A rail vehicle drags its supply cables behind it in a plastic chain that lies on the hall's concrete floor. Please design what the chain lies in, so that it stays straight and nobody kicks it aside. The chain is about 76 mm wide and 35 mm high. Its fixed bracket is screwed to the floor; take that bracket's end as zero. From there the chain lies flat over up to 1,385 mm, and then lifts off in a loop of 160 mm radius. It rolls down into place and up again on every trip, so nothing may catch it. The load is only the chain and an occasional boot. Expect dust and some oil. M8 floor anchors are available. We need 12 a year.

The chain needs a flat bed and two low walls, so a U-shaped channel does the job. It is laser-cut from 3 mm S235, folded twice and painted; at 12 a year that needs no tooling.

- Length: 1,400 mm. Starting 5 mm behind the bracket, it ends 20 mm beyond the last point where the chain lies down.
- Width: 120 mm outside, 114 inside. That leaves 19 mm on each side of the chain, so it can land slightly off line without riding up a wall.
- Height: 50 mm, which is 12 above the chain on its 3 mm bed.
- Bends: 3 mm inside radius, equal to the thickness.
- Fixing: three 9 mm holes on the centre line, 467 mm apart, for M8 anchors. The end ones lie 233 mm from the ends, so each anchor holds a third of the length. The anchors need low heads, because the chain lies over them.

The part in build123d (millimetres):

```python
"""Cable tray. Its length runs along z and its walls point to +y, with the floor at y = 0.

z = 0 is the end away from the bracket; the bracket's end, the brief's zero, is at z = 1405.
"""

import math
from build123d import *

SIDES = (-1, 1)
CLEAR = {6: 6.6, 8: 9, 10: 11, 12: 13.5, 16: 17.5, 20: 22}
TRAY = (120, 50, 1400)
TRAY_T = 3
HIGH = (Align.CENTER, Align.CENTER, Align.MAX)
PX = (1, 0, 0)
PY = (0, 1, 0)
PZ = (0, 0, 1)


def at(x, y, z, up=PZ, along=None):
    """A place with its z along up and its x along along."""
    return Location(Plane((x, y, z), x_dir=along or (PY if up[0] else PX), z_dir=up))


def bore(places, d, depth):
    with Locations(*places):
        Cylinder(d / 2, depth, align=HIGH, mode=Mode.SUBTRACT)


def bent_section(line, thickness, radius):
    """The section of a bent plate from its middle line and inner bend radius."""
    line = [Vector(p) for p in line]
    ways = [(b - a).normalized() for a, b in zip(line, line[1:])]
    faces = []
    for side in SIDES:
        normals = [Vector(-w.Y, w.X) * side * thickness / 2 for w in ways]
        edges, start = [], line[0] + normals[0]
        for corner, a, b, na, nb in zip(line[1:], ways, ways[1:], normals, normals[1:]):
            back = (radius + thickness / 2) * math.tan(math.radians(a.get_angle(b)) / 2)
            first, last = corner - a * back + na, corner + b * back + nb
            edges += [Edge.make_line(start, first), Edge.make_tangent_arc(first, a, last)]
            start = last
        faces.append((line[0] + normals[0], [*edges, Edge.make_line(start, line[-1] + normals[-1])], line[-1] + normals[-1]))
    (a0, one, a1), (b0, other, b1) = faces
    return Face(Wire([*one, Edge.make_line(a1, b1), *other[::-1], Edge.make_line(b0, a0)]))


def inside(line, by):
    """The line moved to its left."""
    line = [Vector(p) for p in line]
    normals = [Vector(a.Y - b.Y, b.X - a.X).normalized() for a, b in zip(line, line[1:])]
    return [tuple(p + (m + n) * (by / (1 + m.dot(n))))[:2] for p, m, n in zip(line, normals[:1] + normals, normals + normals[-1:])]


TRAY_LINE = inside([(-TRAY[0] / 2, TRAY[1]), (-TRAY[0] / 2, 0), (TRAY[0] / 2, 0), (TRAY[0] / 2, TRAY[1])], TRAY_T / 2)

with BuildPart() as tray:
    extrude(bent_section(TRAY_LINE, TRAY_T, TRAY_T), amount=TRAY[2], dir=PZ)
    bore([at(0, TRAY_T, TRAY[2] * k / 6, PY) for k in (1, 3, 5)], CLEAR[8], TRAY_T)  # for M8 anchors

result = tray.part
```
